- One of two upright ribs that hold a touch screen on a steel bar between a figure's hands.
- Datum: the plane of the screen straps' backs, level with the screen's foot. "Up" runs along the screen, "back" square away from it.
- Straps: 5 thick, 30 wide, in front of the datum plane, centred 75 and 275 up. Each has a slot 14.5 high and 8.5 wide.
- Cross bar: 12 thick, 40 deep. Its top face runs from 15 up, 0 back, to 43 up, 29 back. A slot, 14.5 x 8.5, goes square through its middle.
- Load: 150 N backward on this rib, 409 up, when someone shoves the screen's top edge.
- The three neighbours are mild steel.
- 80 a year.

The rib is a cantilever that stands on edge. The slots take 8 sheet, so I use 8 thick S235 and let the depth do the work.

At the bar the rib is 29 deep: 150 N × 366 = 55 N m, over 8 × 28.7² / 6 = 1,100 mm³, gives 50 MPa. Above that the moment falls, and the back edge tapers to 10 at the upper strap, which keeps the stress near 55 MPa for most of the height.

Tabs 14 wide place the rib in all three neighbours, so the welder needs no measuring. They stop 1 short of each far face and leave room for the weld. The foot is cut at the bar's slope and ends 3 before the bar's front edge.

All of this is one flat outline, so laser cutting finishes the piece. It is welded, then coated with the cradle.

CAD program (build123d, mm):

```python
"""Cradle rib. Its tabs stand in the cross bar and in both straps."""

import math
from build123d import *

SHOULDER_X, SHOULDER_Y, SHOULDER_Z = -8, 188, 1436
UPPER_L, UPPER_LEAN = 260, 4.5  # shoulder to elbow; the elbow hangs behind the shoulder
FORE_DROP = 27
SCREEN_X, SCREEN_Z, SCREEN_LEAN = 285, 1054, 17  # lower front edge of the glass
SCREEN_T = 50
WELD_SHORT = 1
ARM_D = 25
WRIST_SINK = 6
CRADLE_T = 12
CRADLE_FROM = 245
CRADLE_TO = 285
RIB_T = 8
RIB_TIP = 10
RIB_TOE = 3
RIB_TAB = 14
STRAP_W = 30
STRAP_T = 5
VESA, VESA_Y = 200, 175  # the screen's VESA 200 holes: their pitch, and how far up the screen their middle lies


def sin(degrees):
    return math.sin(math.radians(degrees))


def cos(degrees):
    return math.cos(math.radians(degrees))


UPPER_WAY = Vector(-sin(UPPER_LEAN), 0, -cos(UPPER_LEAN))
FORE_UP = Vector(sin(FORE_DROP), 0, cos(FORE_DROP))
SCREEN = Plane((SCREEN_X, 0, SCREEN_Z), x_dir=(0, 1, 0), z_dir=(cos(SCREEN_LEAN), 0, sin(SCREEN_LEAN)))  # y runs up the glass


def shoulder_at(side):
    return Vector(SHOULDER_X, side * SHOULDER_Y, SHOULDER_Z)


def elbow_at(side):
    return shoulder_at(side) + UPPER_WAY * UPPER_L


WRIST_TOP = WRIST_SINK - ARM_D / 2
CRADLE = Plane(Vector(elbow_at(1).X, 0, elbow_at(1).Z) + FORE_UP * WRIST_TOP, x_dir=(cos(FORE_DROP), 0, -sin(FORE_DROP)), z_dir=FORE_UP)
CRADLE_MIDDLE = (CRADLE_FROM + CRADLE_TO) / 2
RIB = Plane(SCREEN.from_local_coords((0, 0, -SCREEN_T - STRAP_T)), x_dir=SCREEN.y_dir, z_dir=-SCREEN.x_dir)  # x runs up the straps' backs, y away from them
VESA_ROWS = (VESA_Y - VESA / 2, VESA_Y + VESA / 2)

front, back = CRADLE_MIDDLE + RIB_TAB / 2, CRADLE_MIDDLE - RIB_TAB / 2
foot = [(CRADLE_FROM, CRADLE_T), (back, CRADLE_T), (back, WELD_SHORT), (front, WELD_SHORT), (front, CRADLE_T), (CRADLE_TO - RIB_TOE, CRADLE_T)]
foot = [tuple(RIB.to_local_coords(CRADLE.from_local_coords((x, 0, z))))[:2] for x, z in foot]
top = VESA_ROWS[-1] + STRAP_W / 2
with BuildPart() as rib:
    with BuildSketch():
        Polygon(*foot, (foot[-1][0], 0), (top, 0), (top, RIB_TIP), align=None)
        with Locations(*[(row, 0) for row in VESA_ROWS]):
            Rectangle(RIB_TAB, 2 * (STRAP_T - WELD_SHORT))
    extrude(amount=RIB_T)

result = rib.part
```
